We need the right one, seen from the near end, of the two long beams of a bridge-shaped solar cleaning robot, 300 a year. The left one is its mirror image. It fits between two end plates 1,670 mm apart, and an M8 screw through each plate meets its axis. Brackets and hangers bolt under it anywhere along its length with M6 slot nuts for groove 8.

Covers and a control box are screwed into its top, 15 mm from the axis toward the machine's middle. Measured from mid-length, far end positive: M4 at ±826, ±644, -328, -160 and 8; M3 at -244 and -76.

A jammed robot bends the beam with 160 N m. With 120 N at mid-span it may sag 3 mm. It lives outdoors, and two people carry the machine, so weight counts.

Slot nuts anywhere along the length mean a grooved profile, so I take extruded 6063-T6, 40 x 40, sawn to 1,670 mm and anodised. One groove in each face keeps the section symmetrical.

The four solid corners alone give 4 x 81 x 15.1² = 74,000 mm⁴. At 160 N m that is 160,000 / 3,700 = 43 MPa, which is low for this alloy. The sag at 120 N is 2.3 mm; a 30 mm profile of the same shape would reach about 7 mm.

The core hole is 6.8 mm, the tapping size for M8, so each end only needs a thread, 22 mm deep. The top threads lie 15 mm off the axis, where the corner is solid for 9.75 mm apart from its small lengthwise hole. Over the groove they would find only a 3 mm lip.

The part in build123d (millimetres):

```python
"""Right rail."""

import math
from build123d import *

SPAN = 1670  # between the two drive plates
RAIL = 40  # profile 40 x 40, groove 8
RAIL_X = 180
RAIL_CORNER, RAIL_EDGE = 2, 0.5  # radii
GROOVE, GROOVE_LIP, GROOVE_WIDE = 8.2, 3, 20.5
GROOVE_FLOOR, RAIL_WEB = 6.3, 1.5  # floor from the rail's axis; flank from its diagonal
CORNER_HOLE, CORNER_AT = 4.2, 15  # runs through each corner
CORNER_DEEP = (RAIL - GROOVE_WIDE) / 2
RAIL_CORE, RAIL_TAP = 6.8, 22  # core hole, and depth of its M8 thread
TOP_SCREW_X = 165  # decks and lid are screwed into the rails' inner corners
DECK_L, DECK_INSET = 200, 9
CASE_Y = -160
LID_SCREW_PITCH = 168
HIGH = (Align.CENTER, Align.CENTER, Align.MAX)


def quarter_turns(points):
    """The points, and the same turned by one, two and three right angles; a third value is a corner radius."""
    turned = []
    for _ in range(4):
        turned.append(points)
        points = [(-y, x, *rest) for x, y, *rest in points]
    return turned


def outline(points):
    """A face through corner points (x, y) or (x, y, radius)."""
    with BuildSketch() as face:
        Polygon(*[p[:2] for p in points], align=None)
        for radius in sorted({p[2] for p in points if len(p) > 2}):
            corners = [p[:2] for p in points if p[2:] == (radius,)]
            fillet([v for v in face.vertices() if any(math.dist((v.X, v.Y), c) < 1e-6 for c in corners)], radius)
    return face.sketch


def rail_section():
    """Outline of the profile, and the centres of its corner holes."""
    face, lip, knee = RAIL / 2, RAIL / 2 - GROOVE_LIP, GROOVE_WIDE / 2 + RAIL_WEB
    flank = [(face, GROOVE / 2), (lip, GROOVE / 2), (lip, GROOVE_WIDE / 2), (knee, GROOVE_WIDE / 2), (GROOVE_FLOOR, GROOVE_FLOOR - RAIL_WEB)]
    side = [(x, -y, RAIL_EDGE) for x, y in flank] + [(x, y, RAIL_EDGE) for x, y in flank[::-1]] + [(face, face, RAIL_CORNER)]
    return sum(quarter_turns(side), []), sum(quarter_turns([(CORNER_AT, CORNER_AT)]), [])


DECK_SCREW_YS = [s * (SPAN / 2 - y) for s in (-1, 1) for y in (DECK_INSET, DECK_L - DECK_INSET)]
LID_SCREWS = [(s * TOP_SCREW_X, k * LID_SCREW_PITCH) for s in (-1, 1) for k in (-1, 0, 1)]
CASE_SCREWS = [(s * TOP_SCREW_X, k * LID_SCREW_PITCH / 2) for s in (-1, 1) for k in (-1, 1)]  # they hold the case while the lid is off; their heads lie in the gasket
FLANGE_SCREWS = [(*at, 4) for at in LID_SCREWS] + [(*at, 3) for at in CASE_SCREWS]  # through the case's flanges, with their sizes


def rail_holes(side):
    """Place and size of the threads in the top of the left (-1) or right (1) rail."""
    holes = [(y, 4) for y in DECK_SCREW_YS] + [(CASE_Y + y, size) for x, y, size in FLANGE_SCREWS if x > 0]
    return [(side * (TOP_SCREW_X - RAIL_X), y, size) for y, size in holes]


side = 1

rim, corners = rail_section()
with BuildPart() as bar:
    with BuildSketch(Plane.XZ):
        add(outline(rim))
        with Locations(*corners):
            Circle(CORNER_HOLE / 2, mode=Mode.SUBTRACT)
        Circle(RAIL_CORE / 2, mode=Mode.SUBTRACT)
    extrude(amount=SPAN / 2, both=True)
    with BuildSketch(Plane.XZ.offset(SPAN / 2), Plane.XZ.offset(RAIL_TAP - SPAN / 2)):
        Circle(8 / 2)
    extrude(amount=-RAIL_TAP, mode=Mode.SUBTRACT)
    for x, y, size in rail_holes(side):
        with Locations((x, y, RAIL / 2)):
            Cylinder(size / 2, CORNER_DEEP + 1, align=HIGH, mode=Mode.SUBTRACT)

result = bar.part
```
